This piece carries a 5 kg wire feeder on a steel strip 84 mm wide above a robot's elbow. Let u run back along the strip from its bend and w sideways from its centre line, toward the feed motor. The strip's M6 threads are at u = 40 and 170, w = −14 and 30; two more M6 screws, at u = 57 and 206, w = −25, go on through the strip into a prop. The feeder's four M6 feet are at u = 50 and 185, w = 56 and 78, in insulating bushes of 9 mm that pass through this piece from below. An insulating plate 8 mm thick lies between its case and this piece, hollowed over the two screw heads at w = 30. Its case covers u = 34 to 204 and w = −4 to 86, its motor reaches w = 152, and its centre of mass is at w = 81. The welding lead, 17 mm thick, leaves the feeder at u = 220, w = 20, 24 mm above this piece, and runs back and down at 28° to a clip behind the strip. Shocks reach 2.5 g, and 1,000 a year are built.

The feet lie 14 to 36 mm outside the strip's edge, so the tray's task is to carry the feeder sideways off the strip. A sheet does it: 3 mm S235, laser cut, bent once and powder-coated.

It measures 247 mm along u and 186 mm across, and so lies under the whole case. At the strip's edge the feeder's 5 kg at 2.5 g act 39 mm away: 123 N × 39 mm / (247 × 3² / 6) = 13 MPa.

The welding lead sets the sheet's rear end. If the sheet ran on to u = 253, past the strip's end, the lead's middle would be only 24 − 33 × tan 28° = 6 mm above it, while the lead reaches 8.5 / cos 28° = 10 mm below its middle: it would chafe on the cut edge and could put welding current into the arm. The sheet therefore ends at u = 230, which clears the lead by 24 − 10 × tan 28° − 10 = 9 mm. The strip's end, at u = 252, needs a 5 mm chamfer on its upper edge for the same lead; this is asked of the strip's designer.

The free edge on the motor's side is turned down by 90° with a 26 mm flange, which keeps the sheet from fluttering. The flange also has four 4.5 mm holes, 62 mm apart.

Six holes of 6.6 mm match the strip and the prop. The feet's four holes are 9.3 mm, so that the 9 mm bushes slip in and no screw of the feeder touches the tray.

CAD program (CadQuery, mm):

```python
"""Feeder tray. X is w + 48, Y is u - 106.5, and Z = 0 is the underside, which lies on the strip.

The tables of bolts and feet count w the other way, and FEEDER_FEET counts u the other way too.
"""

import cadquery as cq

CLEAR = {3: 3.4, 4: 4.5, 5: 5.5, 6: 6.6, 8: 9, 10: 11, 12: 13.5}
SHEET = 3
STRIP_CORNER = 5
TRAY_BOLTS = [(1, x, y) for x in (40, 170) for y in (-30, 14)]
SUPPORT_BOLTS = [(1, x, 25) for x in (57, 206)]
TRAY_Z, TRAY_X, TRAY_HOLE_PITCH = 48, -106.5, 62
FEEDER_FEET = [(x, z) for x in (-185, -50) for z in (-78, -56)]
BUSH_D = 9

# It ends at u = 230, where the welding lead still passes well above it
WIDTH = 247
LENGTH, FLANGE = 180, 20
BEND = 3  # inner radius
OUTER = BEND + SHEET

bolt_holes = [(TRAY_Z - z, TRAY_X + x) for _, x, z in TRAY_BOLTS + SUPPORT_BOLTS]
foot_holes = [(TRAY_Z - z, TRAY_X - x) for x, z in FEEDER_FEET]
flange_holes = [(TRAY_HOLE_PITCH * (k - 1.5), -BEND - 11) for k in range(4)]

# The folded sheet, seen from the side
tray = (
    cq.Workplane("XZ")
    .lineTo(LENGTH, 0)
    .tangentArcPoint((LENGTH + BEND, -BEND), relative=False)
    .lineTo(LENGTH + BEND, -BEND - FLANGE)
    .lineTo(LENGTH + OUTER, -BEND - FLANGE)
    .lineTo(LENGTH + OUTER, -BEND)
    .tangentArcPoint((LENGTH, SHEET), relative=False)
    .lineTo(0, SHEET)
    .close()
    .extrude(WIDTH / 2, both=True)
)

# Rounded corners at both ends of the strip
tray = tray.edges("|Z and <X").fillet(STRIP_CORNER)
tray = tray.edges("|X and <Z").fillet(STRIP_CORNER)

# Holes
tray = (
    tray
    .cut(cq.Workplane("XY").pushPoints(bolt_holes).circle(CLEAR[6] / 2).extrude(SHEET))
    .cut(cq.Workplane("XY").pushPoints(foot_holes).circle((BUSH_D + 0.3) / 2).extrude(SHEET))
    .cut(
        cq.Workplane("YZ", origin=(LENGTH + BEND, 0, 0))
        .pushPoints(flange_holes)
        .circle(CLEAR[4] / 2)
        .extrude(SHEET)
    )
)

result = tray
```
